An air filter regulator hangs on the outside of a robot's control box, where the setter turns its knob and couples the air hose.

- Datum: the panel's outer face, and the level of the regulator's shoulder; its axis stands 30 mm out from the panel.
- The regulator has an M30 × 1.5 neck, 20 mm long, above a 40 mm square shoulder with corners rounded to 5 mm. A plastic nut, 35 mm across flats and 8 mm high, clamps it from above.
- The panel has two M4 threads, 20 mm either side of the axis and 24 mm above the datum. Its upper edge is 42 mm above the datum.
- The regulator weighs 0.3 kg; allow 50 N downward for a hand on the hose, which couples 54 mm to one side of the axis.
- Oil mist, in plain view. 300 a year.

An angle of sheet does the job: a shelf for the regulator and an upright leaf for the panel. The hose's pull and the weight make about 53 N × 30 mm = 1.6 N m at the bend. On a section 60 mm wide and 2 mm thick that is 40 MPa. The hose pulls 54 mm to one side, so it also twists the shelf with 50 N × 54 mm = 2.7 N m, or 34 MPa in shear. Together they make about 71 MPa, well within DC01, which yields at 140 MPa or more.

The shelf reaches 51 mm out, so it covers the 40 mm shoulder, and has a 30.5 mm hole for the neck. With 2 mm of sheet and 8 mm of nut, the 20 mm neck has thread to spare.

The leaf turns up, beside the nut. It is 32 mm high, 10 mm short of the panel's edge, and its screws sit well above the nut, so a spanner can turn. The nut's corners stay about 8 mm from the leaf.

The shelf's front corners are rounded to 20 mm, since people brush past them. The piece is laser-cut, folded once, tumbled and powder-coated against rust.

CAD program (FreeCAD, mm):

```python
"""Regulator bracket."""

import math

import FreeCAD as App
import Part
from FreeCAD import Vector

BRACKET_T = 2
REGULATOR_OUT = 30
BRACKET_W, BRACKET_H, BRACKET_SCREWS = 60, 32, [(-20, 24), (20, 24)]
CLEAR = {3: 3.4, 4: 4.5, 5: 5.5, 6: 6.6, 8: 9, 10: 11}
Y = Vector(0, 1, 0)
Z = Vector(0, 0, 1)


def drill(shape, d, depth, way, *points):
    return shape.cut([Part.makeCylinder(d / 2, depth, Vector(*p), way) for p in points])


def folded(t, r, length, height, x):
    """The section of bent sheet, across x; its outside runs along y to the origin, then up."""
    c = r + t  # the bend's centre is this far in from both outsides

    def point(y, z):
        return Vector(x, y, z)

    def bend(radius):
        s = radius * math.sqrt(0.5)
        return Part.Arc(point(-c, c - radius), point(-c + s, c - s), point(-c + radius, c)).toShape()

    return Part.Face(Part.Wire([
        Part.makeLine(point(-length, 0), point(-c, 0)),
        bend(r + t),
        Part.makeLine(point(0, c), point(0, height)),
        Part.makeLine(point(0, height), point(-t, height)),
        Part.makeLine(point(-t, height), point(-t, c)),
        bend(r),
        Part.makeLine(point(-c, t), point(-length, t)),
        Part.makeLine(point(-length, t), point(-length, 0)),
    ]))


t = BRACKET_T
length = REGULATOR_OUT + 21
bracket = folded(t, t, length, BRACKET_H, -BRACKET_W / 2).extrude(Vector(BRACKET_W, 0, 0))

# the short edges through the sheet, at the free end and at the top
corners = [e for e in bracket.Edges if abs(e.Length - t) < 1e-4 and abs(e.CenterOfMass.y + length) < 1e-4]
bracket = bracket.makeFillet(20, corners)
corners = [e for e in bracket.Edges if abs(e.Length - t) < 1e-4 and abs(e.CenterOfMass.z - BRACKET_H) < 1e-4]
bracket = bracket.makeFillet(4, corners)

bracket = drill(bracket, 30.5, t, Z, (0, -REGULATOR_OUT, 0))
bracket = drill(bracket, CLEAR[4], t, -Y, *[(x, 0, z) for x, z in BRACKET_SCREWS])

result = bracket
Part.show(result)
```
